This block carries the fixed end of a ball screw, its axis 25 mm above a machine bed and 35 mm from a reference fence, each within 0.02; two M8 bolts with 13 mm heads, 52 mm apart astride the axis, hold it down, and nothing may stand over 48 mm high. Measured from the block's front face, it holds two 26 x 8 mm bearings from 2 to 18 mm, then a 22 x 5 mm shaft seal on a 12 mm collar that ends at 25 mm, where the screw's shoulder must stay outside. A cover enters the bearing bore by 2 mm, pulled in by four M3 screws on a 23 mm square that reach 5.3 mm deep with 2.2 kN each; thrust adds 3 kN either way, in oil mist, and 3,000 blocks are needed yearly.

The bearings need a true bore and a square shoulder, so both are finished in one set-up, in a block milled from C45 flat bar. Base and reference side are ground to hold the 0.02.

The bore is 26 H6 and 18 deep. The 6 mm rear wall takes the seal in a seat 5.2 deep, against a 0.8 mm shoulder. Outside the seal seat the bearing rests on solid steel between diameters 22 and 25.4, 127 mm². Screw clamp and thrust together, 11.7 kN, press it with 92 MPa.

The centre is 36 wide and 43 high, which leaves 5 mm beside and above the bore. The feet drop to 24 mm, so an 8 mm bolt head ends at 32 instead of 51. The heads clear the centre by 1.5 mm, more than the 0.5 root radius.

The M3 holes are tapped 7 deep in 9 mm core holes, 1.8 mm from the bore. Black oxide protects the steel while it is kept oiled.

The model, in CadQuery:

```python
"""Housing. The origin lies on the base, under the screw's axis and midway along it; the front face is at y = -12."""

import cadquery as cq

EDGE = 0.3
LEAD_IN = 0.3  # chamfer at the mouth of the bearing seat
M3 = 3
M3_PITCH = 0.5
M3_CORE = M3 - M3_PITCH
BEARING_D = 26
SEAL_D = 22
SEAL_W = 5  # width and section
SEAL_STOP_D = 20  # bore of the shoulder that the seal is pressed against
REAR_SEAL_DEPTH = SEAL_W + 0.2
SEAL_LEAD, SEAL_CONE = 0.4, 60  # lead-in of the seal's seat: width a side, included angle
WIDTH, LENGTH, HEIGHT = 70, 24, 43
AXIS_H = 25  # EK10 centre height, from the ground base
CENTRE_W, CENTRE_CHAMFER = 36, 3
FOOT_H, FOOT_CHAMFER = 24, 1.7
BASE_CHAMFER = 0.5
STEP_R = 0.5  # root of the steps, a stock cutter's corner
BOLT_HOLE, BOLT_SPAN = 9, 52  # ISO 273 clearance for M8, EK10 pattern
REAR_WALL = 6  # behind the bearings
SEAT_DEPTH = LENGTH - REAR_WALL
TAP_DEPTH, CORE_DEPTH = 7, 9
SCREW_SPAN = 23
REAR_Y, FRONT_Y = LENGTH / 2, -LENGTH / 2

# On the screw's axis, with z out of the front face and out of the rear face.
front = cq.Workplane("XZ", origin=(0, FRONT_Y, AXIS_H))
rear = cq.Workplane("ZX", origin=(0, REAR_Y, AXIS_H))

foot = (
    cq.Workplane("XY")
    .box(WIDTH, LENGTH, FOOT_H, centered=(True, True, False))
    .edges("|Y and <Z")
    .chamfer(BASE_CHAMFER)
    .edges("|Y and >Z")
    .chamfer(FOOT_CHAMFER)
)
centre = (
    cq.Workplane("XY")
    .box(CENTRE_W, LENGTH, HEIGHT, centered=(True, True, False))
    .edges("|Y and >Z")
    .chamfer(CENTRE_CHAMFER)
    .edges("|Y")
    .edges("not <Z")
    .fillet(EDGE)
)

housing = (
    foot.union(centre)
    .edges("|Y")
    .filter(lambda e: abs(e.Center().z - FOOT_H) < 0.001 and abs(e.Center().x) < BOLT_SPAN / 2)
    .fillet(STEP_R)
    .faces("<Y or >Y")
    .edges()
    .fillet(EDGE)
)

housing = (
    housing.copyWorkplane(front)
    .cskHole(BEARING_D, BEARING_D + 2 * LEAD_IN, 90, SEAT_DEPTH)  # bearing seat 26 H6
    .copyWorkplane(front)
    .rarray(SCREW_SPAN, SCREW_SPAN, 2, 2)
    .cboreHole(M3_CORE, M3, TAP_DEPTH, CORE_DEPTH)
)

housing = (
    housing.copyWorkplane(rear)
    .hole(SEAL_STOP_D)
    .copyWorkplane(rear)
    .cskHole(SEAL_D, SEAL_D + 2 * SEAL_LEAD, SEAL_CONE, REAR_SEAL_DEPTH)
)

housing = (
    housing.copyWorkplane(cq.Workplane("XY", origin=(0, 0, FOOT_H)))
    .rarray(BOLT_SPAN, 1, 2, 1)
    .hole(BOLT_HOLE)
)

result = housing
```
